- Joins a steering servo to the two tie rods of a small vehicle's front axle.
- Datum: the servo's vertical output axis. The output has a 16 mm spigot, 4 mm long, and six M5 threads on a 36 mm circle.
- The tie rods' ball ends lie on top of this part, 70 mm behind the axis and 14 mm to each side; the rods run out sideways. Each takes an M8 bolt, and its eye is 24 mm across.
- The crank swings 32 degrees each way.
- The axle beam's flat rear face stands 30 mm in front of the axis, at the same height as the part.
- Servo peak torque: 80 Nm, which one rod may have to take alone.
- Mud and water; 20 a year.

At 32 degrees of swing one ball end lies only 52 mm behind the axis, so its rod pulls with 80 / 0.052 = 1,540 N at full torque. That is the design load.

A flat plate does the job: 8 mm S355, laser-cut, drilled in a jig, then zinc-plated against the mud and water. Across the rear pair of servo screws the arm is 54 mm wide less two holes, and sees about 20 MPa. Strength would allow less; the 8 mm gives the M8 bolts a bearing pressure of only 24 MPa.

The front is a 56 mm disc round the axis. It turns within the 30 mm to the axle beam and keeps 2 mm at every angle, where a square end would strike. The arm then runs straight back to 82 mm, with corners of 10 mm radius.

A 16.2 mm bore finds the servo's spigot, six 5.5 mm holes take the M5 screws, and the two 8.2 mm holes leave the tie-rod bolts little play.

The part in CadQuery (millimetres):

```python
"""Steering crank."""

import cadquery as cq

LEVER_T = 8
SERVO_PCD = 36
CRANK_R = 70
CRANK_SPREAD = 14
CLEAR = {3: 3.4, 4: 4.5, 5: 5.5, 6: 6.6, 8: 9, 10: 11, 12: 12.5}
SIDES = (-1, 1)


lever = (
    cq.Workplane("XY")
    .polyline([(-27, -6), (-27, -CRANK_R - 12), (27, -CRANK_R - 12), (27, -6)])
    .close()
    .extrude(LEVER_T)
    .edges("|Z and <Y")
    .fillet(10)
)

crank = (
    cq.Workplane("XY")
    .circle(56 / 2)
    .extrude(LEVER_T)
    .union(lever)
    .faces(">Z")
    .workplane(origin=(0, 0, LEVER_T))
    .hole(16.2)
    .polarArray(SERVO_PCD / 2, 0, 360, 6)
    .hole(CLEAR[5])
    .pushPoints([(s * CRANK_SPREAD, -CRANK_R) for s in SIDES])
    .hole(8.2)
)

result = crank
```
